Eight pairs of glass settlers must stand at one height, though the table under them is never quite flat. This part links a fixed post to the plate that carries one pair, and makes the height adjustable. Heights count from the post's top.

- Post: bore of 12, 30 deep, with an M5 set screw from the side at −13.
- Plate: its foot is 36 x 10, at +28 in the middle setting, with an M6 thread 12 deep.
- Adjustment: 5 up and 5 down.
- Weight carried: about 30 N.
- A hand may push with 20 N, as high as +318.
- Solvent and acid splashes.

40 are needed a year.

This is a round bar that slides in the post: 304 bright bar of 12, cut to 52. In the middle setting 24 of it is in the bore and 6 is free below. Raised by 5, it still reaches 6 past the set screw.

Bright bar of 12 would bind in a bore of 12, so the lower 30 is turned down to 11.95. At the post's top the push gives 20 N x 318 mm = 6.4 N m, or 38 MPa in the bar.

The upper end has an M6 thread, 12 deep, for half of a 20 mm stud whose other half goes into the plate. That joint is the weak spot. The foot is only 10 thick, so 5.8 N m tips it over a 5 mm edge unless the stud clamps with at least 1.2 kN. It has to be screwed up hard and set with thread locker.

CAD program (OpenSCAD, mm):

```openscad
// Cradle rod, in its middle setting. Here z counts from the post's foot, and the post's top is at z = 258.

$fn = 96;

CH = 0.5;
CRADLE_Z = 286;
POST_H = 258;
ROD_D = 12;
ROD_IN = 30;
ROD_M = 6;
ROD_TIP = 10;

ROD_Z = POST_H - ROD_IN + 6;  // the rod can be set up or down, to bring all settlers to one height
ROD_TAP = ROD_TIP + 2;
ROD_DRILL = ROD_TIP + 6;

ROD_IN_R = (ROD_D - 0.05) / 2;
DRILL_R = 5 / 2;

module cradle_rod() {
    rotate_extrude()
        polygon([
            // outside, from the foot up
            [0, ROD_Z],
            [ROD_IN_R - CH, ROD_Z],
            [ROD_IN_R, ROD_Z + CH],
            [ROD_IN_R, ROD_Z + ROD_IN],
            [ROD_D / 2, ROD_Z + ROD_IN + 1],
            [ROD_D / 2, CRADLE_Z - CH],
            [ROD_D / 2 - CH, CRADLE_Z],
            // tapped hole, from the mouth down
            [ROD_M / 2 + CH, CRADLE_Z],
            [ROD_M / 2, CRADLE_Z - CH],
            [ROD_M / 2, CRADLE_Z - ROD_TAP],
            [DRILL_R, CRADLE_Z - ROD_TAP],
            [DRILL_R, CRADLE_Z - ROD_DRILL],
            [0, CRADLE_Z - ROD_DRILL]
        ]);
}

cradle_rod();
```
